- Two overhead arms that hold a 100 kg user in a harness fold about this axle, behind his shoulders.
- Datum: its middle.
- Arms: 12 mm thick, from 186 to 198 mm each side, turning on flanged plain bushes.
- Posts: 15 mm thick, from 210 to 225 mm each side. Their reamed bores carry the axle.
- Bushes and bores can be made to suit the axle.
- Load: 2.06 kN from each arm, all in one direction.
- A loose hand-grip tube covers it between the arms.
- A loose spacer tube, 11.2 mm long, lies on it between each arm and its post.
- The posts must not slide off its ends.
- 300 a year, indoors.

Bending between arm and post sets the diameter. From the arm's middle to the post's middle is 25.5 mm, so the moment is 2,060 x 25.5 = 53 N m. A 16 mm bar sees 131 MPa; a 14 mm one would see 195 MPa, too near the 240 MPa yield of 6061-T6.

The axle is 450 mm long, flush with the posts' outer faces. Only the ends need a fit, so they are turned to 15.96 mm over 42 mm, which covers both the post and the arm's bush. The middle stays as drawn.

A 0.6 mm lead-in helps each end into its reamed bore. M8 threads 21 mm deep take the end screws, which only retain the posts. Each screw needs a 23 mm washer under its head: an M8 button head is 14 mm across and would pass through the post's 16 mm bore.

The model, in build123d:

```python
"""Overhead axle. Its ends lie in the back posts, whose bores carry the user; its end screws and the spacer tubes only keep the posts in place."""

import math
from dataclasses import dataclass
from build123d import *

def cos(angle):
    return math.cos(math.radians(angle))


def sin(angle):
    return math.sin(math.radians(angle))


PITCH = {3: 0.5, 4: 0.7, 5: 0.8, 6: 1, 8: 1.25, 10: 1.5, 12: 1.75}  # ISO 261 coarse
CARRIER_T = 15
SEAT_X = 210
ROD_D = 16
AXLE_END_X, AXLE_END_D, AXLE_END_L, AXLE_LEAD_IN = SEAT_X + CARRIER_T, ROD_D - 0.04, 43, 0.6  # the ends are f7 once anodised, in the arms' bushes and the back posts' H7 bores


def corners(points, radius=0):
    """The face of an anticlockwise polygon whose corners (x, y) or (x, y, r) are rounded."""
    turns = []
    for before, p, after in zip(points[-1:] + points, points, points[1:] + points[:1]):
        at, r = Vector(*p[:2]), p[2] if len(p) > 2 else radius
        a, b = (Vector(*before[:2]) - at).normalized(), (Vector(*after[:2]) - at).normalized()
        half = a.get_angle(b) / 2
        run = r * cos(half) / sin(half)
        turns.append((at + a * run, at + (a + b).normalized() * (r / sin(half) - r), at + b * run, r))
    edges = []
    for turn, after in zip(turns, turns[1:] + turns[:1]):
        edges += [Edge.make_three_point_arc(*turn[:3])] if turn[3] else []
        edges.append(Edge.make_line(turn[2], after[0]))
    return Face(Wire(edges))


@dataclass(frozen=True)
class Bore:
    """A drilled hole: its mouth, its way in, its finished diameter and the depth of that diameter."""

    at: tuple
    along: tuple
    d: float
    depth: float
    tapped: bool = False
    reamed: bool = False
    blind: bool = False
    sink: float = 0

    @property
    def drill(self):
        return round(self.d - PITCH[self.d], 1) if self.tapped else self.d - 0.2 * self.reamed

    @property
    def drill_depth(self):
        return self.depth + (3 * PITCH[self.d] if self.tapped and self.blind else 0)


def end_threads(length, m, depth, points=((0, 0),)):
    return [Bore((*p, e * length / 2), (0, 0, -e), m, depth, tapped=True, blind=True) for e in (1, -1) for p in points]


def drill(bores):
    """Cuts holes in the part that is being built."""
    tools = []
    for b in bores:
        r, core = b.d / 2, b.drill / 2
        mouth = [(b.sink / 2, 0), (r, b.sink / 2 - r)] if b.sink else [(r, 0)]
        pilot = [(core, b.depth), (core, b.drill_depth)] if b.tapped else []
        floor = [*pilot, (0, b.drill_depth + 0.6 * core)] if b.blind else [(0, b.depth)]
        section = Face(Wire.make_polygon([(x, 0, z) for x, z in [(0, 0), *mouth, (r, b.depth), *floor]]))
        tools.append(Plane(b.at, z_dir=b.along) * Solid.revolve(section, 360, Axis.Z))
    add(tools, mode=Mode.SUBTRACT)


def spin(profile, mode=Mode.ADD):
    """Revolves a profile (r, z) about z."""
    revolve(Plane.XZ * corners(profile), Axis.Z, mode=mode)


def rod_holes(length):
    return end_threads(length, 8, 21)


AXLE_END = [(AXLE_END_D / 2 - AXLE_LEAD_IN, 0), (AXLE_END_D / 2, -AXLE_LEAD_IN), (AXLE_END_D / 2, 1 - AXLE_END_L), (ROD_D / 2, -AXLE_END_L)]
length = 2 * AXLE_END_X

end = [(0, length / 2), *[(r, length / 2 + z) for r, z in AXLE_END]]
with BuildPart() as axle:
    spin([(r, -z) for r, z in end] + end[::-1])
    drill(rod_holes(length))

result = axle.part
```
